A toy robot's curved white face has a dark eye pane let into it, and needs a silver frame that keeps the pane in and leaves no edge for a child's nail. Measured from the face's centre line and the line of the ears, the frame's seat is 34.2 mm wide and runs from 4.1 mm below to 15.9 mm above, with arched long edges, 3.1 mm corners and a floor 1.1 mm under the face's surface, which curves back about 4 mm towards the sides and 5 mm towards the top. The pane's flange, 32 mm wide and from 3.2 below to 15.4 above, lies level with that floor, and its raised middle, 29.6 mm wide and from 1.3 below to 14.0 above, stands 0.3 mm over it; 50,000 frames are needed a year.

The frame has two jobs: to cover the pane's flange and to look like metal. ABS takes cement and silver paint well, and a mould gives the double curve directly. The mould parts along the curve of the face and is gated on the lower edge.

The outline is 34 × 19.8 mm, which leaves 0.1 mm all round in the seat. The piece fills the 1.1 mm depth and stands only 0.1 mm proud, so there is nothing to grip at its outer edge. Its opening is 29.8 mm wide and clears the raised pane by 0.1 mm, so the frame overlaps the flange by 1.1 mm at the sides. A plain inner edge would stand 0.9 mm over the pane's raised middle, where a nail can catch. So a bevel 1 mm wide and 0.8 mm deep runs all round the opening, and leaves a step of 0.1 mm and a lip 0.4 mm thick. It goes down in eight steps of 0.1 mm, each parallel to the face, because a chamfer of one depth would be too shallow at the upper corners, where the face leans back most. No step is higher than the one at the outer edge, so a nail slides over them; the mould maker may cut them as one slope through their edges.

Cement goes on the floor outside the flange, and that area stays unpainted. After the flange's own clearance it is 0.9 mm wide at the sides but only 0.3 mm at the top middle, so the sides and bottom carry the joint.

The model, in CadQuery:

```python
"""Bezel."""

from math import comb, radians, sin
import cadquery as cq

HEAD_HALF = 24.8
HEAD_FRONT, HEAD_TOP, HEAD_BOTTOM = (23.5, 2.6), (24, 2.15), (26.8, 2.55)
HEAD_BACK = (23, 2.3)
HEAD_FULLNESS = (2.2, 2, 2.2, 3)  # side outline: brow, crown, nape, chin
BEZEL = (17, 15, 15.8, -2.5, -4, 3)  # half width, top at corner and middle, bottom at corner and middle, corner radius
WINDOW = (14.9, 13.3, 14.1, -0.2, -1.4, 1.6)
BEZEL_PROUD = 0.1
BEZEL_SEAT = 1.1
BEVEL_W, BEVEL_DEPTH, BEVEL_STEPS = 1, 0.8, 8  # round the opening: no step is high enough for a nail
FAR = 40


def quarter_poles(fullness):
    """The Bezier poles of a quarter oval from (1, 0) to (0, 1). Fullness 2 is an ellipse, 6 nearly a square."""
    f = (2 ** (-1 / fullness) - 2 ** -0.5) / 0.196
    handle, corner = 0.414 + 0.45 * f, 0.776 + 0.224 * f
    return [(1, 0), (1, handle), (corner, corner), (handle, 1), (0, 1)]


def quarter(fullness, steps):
    weights = [[comb(4, i) * (k / steps) ** i * (1 - k / steps) ** (4 - i) for i in range(5)] for k in range(steps + 1)]
    return [tuple(sum(w * pole[axis] for w, pole in zip(row, quarter_poles(fullness))) for axis in (0, 1)) for row in weights]


def oval(x, front, top, back, bottom, fullness):
    """A smooth section across X: its reach four ways, and the fullness of its four quarters."""
    halves = []
    for a, v, b, first, second in ((front, top, -back, *fullness[:2]), (-back, -bottom, front, *fullness[2:])):
        points = [(a * p, v * q) for p, q in quarter(first, 5)] + [(b * p, v * q) for p, q in quarter(second, 5)[-2::-1]]
        ways = [cq.Vector(0, v * 0.34, 0), cq.Vector(0, -v * 0.34, 0)]
        halves.append(cq.Edge.makeSpline([cq.Vector(x, y, z) for z, y in points], tangents=ways, parameters=list(range(11)), scale=False))
    return cq.Wire.assembleEdges(halves)


def head_skin(proud=0):
    """The head's surface, lofted from ear to ear, or one that lies so much outside it."""
    sections = []
    for k in range(-8, 9):
        x = sin(radians(10.5 * abs(k))) ** 0.9
        front, top, back, bottom = ((reach + proud) * (1 - x ** n) ** (1 / n) for reach, n in (HEAD_FRONT, HEAD_TOP, HEAD_BACK, HEAD_BOTTOM))
        sections.append(oval((HEAD_HALF + proud) * (x if k > 0 else -x), front, top, back, bottom, HEAD_FULLNESS))
    return cq.Workplane(obj=cq.Solid.makeLoft(sections))


def visor(sizes, start, grow=0):
    """A prism with the visor's outline, from a start height forward."""
    x, top, crown, bottom, sag, corner = sizes
    x += grow
    return (
        cq.Workplane("XY", origin=(0, 0, start))
        .moveTo(-x, top + grow)
        .threePointArc((0, crown + grow), (x, top + grow))
        .lineTo(x, bottom - grow)
        .threePointArc((0, sag - grow), (-x, bottom - grow))
        .close()
        .extrude(FAR - start)
        .edges("|Z")
        .fillet(corner + grow)
    )


def visor_rebate(sizes, depth, grow):
    """All that lies within an outline of the visor, down to that depth under the skin."""
    return visor(sizes, 3, grow).cut(head_skin(-depth))


bezel = (
    visor(BEZEL, 1)
    .intersect(head_skin(BEZEL_PROUD))
    .cut(head_skin(-BEZEL_SEAT))
    .cut(visor(WINDOW, 1))
)
for k in range(BEVEL_STEPS):  # the bevel, from its outer edge inward; each step follows the curve of the face
    depth = BEVEL_DEPTH * (k + 1) / BEVEL_STEPS - BEZEL_PROUD
    bezel = bezel.cut(visor_rebate(WINDOW, depth, BEVEL_W * (1 - k / BEVEL_STEPS)))

result = bezel
```
